At the return end of an upright link conveyor the links turn over a fixed curve. The front of that end needs a closed side cover that also holds the rail ends. Origin: the curve's centre; x away from the beam, z up, y outward from the middle plane.

- Beam seat: y = 35, x from −200 to −125, z within ±105. M8 screws arrive from behind at x = −180 and −140, z = ±70; none may show in front.
- Rails fill y = 23 to 48: beyond z = ±122 up to x = −64, and from there beyond z = ±134.5 up to x = −0.4. Their end screws are M6 at x = −90, y = 40.5.
- Side strips, y = 48 to 53, end at x = −120.
- On the curve, the links' flanks run at y = 22, and their rollers sweep a radius of 147.2 out to y = 34.2; the curve can be moved 5 mm outward along x.
- A clamp plate fills x from −103 to −27, z within ±63, out to y = 43.7. Clamp screw tips reach y = 44.8 at x = −90 and −40, z = ±50.
- Fixtures pass 164 from the centre; the front face is at y = 53.
- Dry hall, 60 a year.

One plate has to be cover, roller guard and rail anchor at several depths, which points to milling. At 60 a year there is no case for a mould. 6061-T6 is light and is anodised afterwards.

The plate is 30 mm deep round the curve. A pocket of radius 153 is milled to y = 46, which clears the rollers by 5.8 mm, or 0.8 mm with the curve fully out, clears the clamp screw tips by just over 1 mm, and leaves a 7 mm wall. Outside the pocket a rim stays, up to radius 160, and shields the roller ends while fixtures still pass above it.

On the beam seat the plate is 18 mm thick. Its M8 threads are blind, 13 mm deep, so the front stays unbroken. Over the rails only a 5 mm skin remains. Below each rail a ledge at z = ±122 takes the M6 end screw, since the beam's own flange stops at x = −125.

The part in OpenSCAD (millimetres):

```openscad
// Front return plate. The front plate has blind threads, the rear one the screw heads, the access opening and the key holes.
//
// It lies flat: x runs from the drive wheel's axis, so the curve's centre is at x = 2520 (CENTRES); y here is the brief's z, and z here the brief's y.

$fn = 96;
eps = 0.01;

PITCH = 80;
POCKETS = 12;
LINKS = 75;  // odd, so that the polygon effects of wheel and return cam cancel
CENTRES = (LINKS - POCKETS) * PITCH / 2;
FACE_Y = 53;
STRIP_Y = 48;
SEAT_Y = 35;
RIM_Y = 23;
HEAD_R = 160;  // the rims of both ends, which lie under the link faces so that fixtures may overhang
TOP_Z = 164;
WAIST_Z = 105;
RAIL_SEAT_Z = 122;
LIP_R = 153;
SEAM = 0.1;  // play beside each milled plate
CORNER = 3.5;  // where a plate meets a strip
RETURN_START = 2320;
STRIP_END = 2400;
LEDGE_X = 60;
NOSE_SCREW_X = 90;
RETURN_LEDGE_XS = [CENTRES - NOSE_SCREW_X];
RAIL_SCREW_Y = 40.5;
RAIL_SCREW = 6;
RAIL_THREAD_DEPTH = 13;
PLATE_SCREW = 8;
RETURN_FLOOR_Y = 46;
ROOM_Z = 90;
REBATE_CORNER = 9;
RETURN_SCREWS = [for (x = [2340, 2380], z = [70, -70]) [x, z]];
RETURN_THREAD_DEPTH = 13;
THREAD_PITCH = [[4, 0.7], [5, 0.8], [6, 1], [8, 1.25], [10, 1.5], [12, 1.75]];
DRILL_POINT = 140;

// A blind thread's core hole goes two pitches further.
function drill_depth(size, depth) = depth + 2 * lookup(size, THREAD_PITCH);

// Points of an arc, one per degree.
function arc(centre, r, from, to) =
    [for (a = [from : sign(to - from) : to]) centre + r * [cos(a), sin(a)]];

// The room of a blind thread under z = 0, drawn at its major diameter down to the drill's point.
module tapped_hole(size, depth) {
    bottom = -drill_depth(size, depth);
    rotate_extrude()
        polygon([
            [0, bottom - size / 2 / tan(DRILL_POINT / 2)],
            [size / 2, bottom],
            [size / 2, eps],
            [0, eps]
        ]);
}

// The mouths of the rail screws' threads in a plate's upper and lower ledge.
module ledge_places(xs) {
    for (x = xs, s = [1, -1])
        translate([x, s * RAIL_SEAT_Z, RAIL_SCREW_Y])
            rotate([-90 * s, 0, 0])
                children();
}

module room() {
    polygon(arc([CENTRES, 0], LIP_R, -90, 90));
    translate([CENTRES - LEDGE_X, -2 * TOP_Z])
        square([LEDGE_X, 4 * TOP_Z]);
    hull() {
        for (s = [1, -1])
            translate([STRIP_END + REBATE_CORNER, s * (ROOM_Z - REBATE_CORNER)])
                circle(REBATE_CORNER);
        translate([STRIP_END + REBATE_CORNER, -ROOM_Z])
            square([CENTRES - STRIP_END - REBATE_CORNER, 2 * ROOM_Z]);
    }
}

module outline() {
    waist = WAIST_Z - SEAM;
    edge = concat(
        [[STRIP_END, TOP_Z]],
        arc([STRIP_END - CORNER, waist + CORNER], CORNER, 0, -90),
        [[RETURN_START + SEAM, waist]]
    );
    polygon(concat(
        arc([CENTRES, 0], HEAD_R, -90, 90),
        edge,
        [for (i = [len(edge) - 1 : -1 : 0]) [edge[i][0], -edge[i][1]]]
    ));
}

// over the rails
module rebates() {
    for (s = [1, -1])
        hull()
            for (x = [REBATE_CORNER, CENTRES - REBATE_CORNER],
                 y = [RAIL_SEAT_Z + REBATE_CORNER, RAIL_SEAT_Z + TOP_Z - REBATE_CORNER])
                translate([x, s * y])
                    circle(REBATE_CORNER);
}

difference() {
    translate([0, 0, RIM_Y])
        linear_extrude(FACE_Y - RIM_Y)
            outline();

    linear_extrude(RETURN_FLOOR_Y)
        room();

    translate([2 * RETURN_START - CENTRES, -TOP_Z, 0])
        cube([2 * (CENTRES - RETURN_START), 2 * TOP_Z, SEAT_Y]);

    linear_extrude(STRIP_Y)
        rebates();

    ledge_places(RETURN_LEDGE_XS)
        tapped_hole(RAIL_SCREW, RAIL_THREAD_DEPTH);

    for (p = RETURN_SCREWS)
        translate([p[0], p[1], SEAT_Y])
            rotate([180, 0, 0])
                tapped_hole(PLATE_SCREW, RETURN_THREAD_DEPTH);
}
```
